A sprung wheel arm under an indoor robot needs a pivot. The arm carries two flanged bronze bushes, bore 12 mm and 12 mm long, whose outer faces are 36 mm apart. It swings 4.5 degrees each way between the cheeks of an aluminium fork; the cheeks are 36.4 mm apart inside and 72 mm outside, and both are reamed to 12 mm. The worst load is 900 N across the pivot, plus a tilting moment of 15 N m because the wheel runs 45 mm to one side. Dust and mop water reach the place, and the arm must come out for service without taking off the fork. We need 400 a year.

The tilting moment loads the bushes more than the direct force does. Their centres are 24 mm apart, so the worse one sees up to 900 / 2 + 15,000 / 24 = 1,075 N. With about 15 mm from bush centre to cheek centre, bending is at most 1,075 x 15 / 168 = 96 MPa, which C45 carries easily.

Wear matters more, so the pin is turned, induction hardened, ground to 11.96 mm and blackened. An 18 mm head, 3 mm thick, stops it on one side of the fork. On the other side a groove 1.3 mm wide and 9 mm in diameter takes a standard E-clip. The groove starts 72.4 mm from the head, so the 1.1 mm clip leaves 0.6 mm of end play over the 72 mm fork. A tail of 4.5 mm backs the groove, and its 1 mm chamfer leads the pin through bushes and cheeks. Pulling the clip frees the pin.

The part in CadQuery (millimetres):

```python
"""Pivot pin."""

import cadquery as cq

PIN_D, PIN_PLAY, PIN_HEAD, PIN_HEAD_T, PIN_TAIL, CLIP_D, CLIP_GROOVE = 12, 0.04, 18, 3, 4.5, 9, 1.3  # groove for DIN 6799 9
FORK_W = 72

PIN_GROOVE_Z = FORK_W + 0.4
PIN_L = PIN_GROOVE_Z + CLIP_GROOVE + PIN_TAIL

pin_d = PIN_D - PIN_PLAY

pin = (
    cq.Workplane("XY")
    .circle(pin_d / 2)
    .extrude(PIN_L)
    .faces(">Z")
    .chamfer(1)
)
head = cq.Workplane("XY").circle(PIN_HEAD / 2).extrude(-PIN_HEAD_T)
groove = (
    cq.Workplane("XY", origin=(0, 0, PIN_GROOVE_Z))
    .circle(PIN_HEAD / 2)
    .circle(CLIP_D / 2)
    .extrude(CLIP_GROOVE)
)

result = pin.union(head).cut(groove)
```
